This float holds up the outer end of a hinged solar panel at sea. It goes on a 22 mm tube, 1,020 long, that is already welded across the panel's frame, so it can't be slid on from an end. Four cable ties round the foam, 290 and 490 either side of the middle, will hold it on.

Datum: the tube's axis at its middle; y toward the hinge, z up.

- Panel: 550 wide, its edge at y = 30, top face at z = -8.5. The last cells end at y = 48 and mustn't be covered.
- Two rails with welded plates, between 250 and 278 either side of the middle, reach out to y = -17 and up to z = 0.

Pushed right under, it must displace at least 6 litres. The next panel's float limits its length to 1,480. It lives in sun and salt water and gets bumped by boats. 96 a year.

The cells set the thickness: the foam's edge must stay short of 48 mm from the axis. I take an 85 mm tube, which ends at 42.5 mm, and get the volume from length. At 1,400 mm it holds about 7 litres after its cut-outs, within the length allowed.

Closed-cell polyethylene foam doesn't soak up water and gives when a boat bumps it. Sunlight makes the plain grade brittle, so it must be ordered black and UV-stabilised. It comes as slit tube with a 22 mm bore, so it is pushed sideways over the fixed spine. The slit is 2 mm wide and lies toward the hinge, 35° below the panel's plane.

The rest is routed from below in one setting. A rebate clears the panel's edge and top by 1 mm. Two pockets, each 36 mm wide, take the rails and plates with 4 mm of room round them and 2 mm above. Their 6.5 mm corners suit the cutter.

The model, in build123d:

```python
"""Float. A slit foam tube along x, with a rebate for the panel's foot and a pocket for each rail."""

from build123d import *

WING_WIDTH = 550
RAIL = 25
RAIL_TOP = RAIL / 2
FLOAT_REACH = 660
SPINE_D = 22
FLOAT_RISE = RAIL_TOP + SPINE_D / 2
SADDLE_T = 3
SADDLE_HORN = 17
PANEL_HEAD = 20  # beyond the pivot
PANEL_LENGTH = 650
PANEL_T = 2.5
PANEL_TOP = RAIL_TOP + PANEL_T
FLOAT_D, FLOAT_LENGTH = 85, 1400
SLIT = 2
SLIT_TURN = 35  # below the panel's plane: the slit faces the hinge
FOAM_ROOM = 1  # round the panel
POCKET_ROOM, POCKET_CORNER, POCKET_FLOOR = 4, 6.5, 2  # round each rail's end and welded plate; its floor lies above the float's axis
BOTH = (-1, 1)
INNER_WIDTH = WING_WIDTH - 2 * RAIL
FOOT_REBATE = (-WING_WIDTH / 2 - POCKET_ROOM, WING_WIDTH / 2 + POCKET_ROOM, FLOAT_REACH + PANEL_HEAD - PANEL_LENGTH - FOAM_ROOM, PANEL_TOP + FOAM_ROOM - FLOAT_RISE)
RAIL_POCKETS = [(*sorted((s * (INNER_WIDTH / 2 - POCKET_ROOM), s * (WING_WIDTH / 2 + SADDLE_T + POCKET_ROOM))), -SADDLE_HORN - POCKET_ROOM, POCKET_FLOOR) for s in BOTH]

with BuildPart() as foam:
    with BuildSketch(Plane.YZ):
        Circle(FLOAT_D / 2)
        Circle(SPINE_D / 2, mode=Mode.SUBTRACT)
        Rectangle(FLOAT_D, SLIT, rotation=-SLIT_TURN, align=(Align.MIN, Align.CENTER), mode=Mode.SUBTRACT)
    extrude(amount=FLOAT_LENGTH / 2, both=True)
    for start, end, back, floor in (FOOT_REBATE, *RAIL_POCKETS):
        with BuildSketch(Plane.XY.offset(floor)):
            with Locations((start, back)):
                RectangleRounded(end - start, FLOAT_D, POCKET_CORNER, align=Align.MIN)
        extrude(amount=-FLOAT_D, mode=Mode.SUBTRACT)

result = foam.part
```
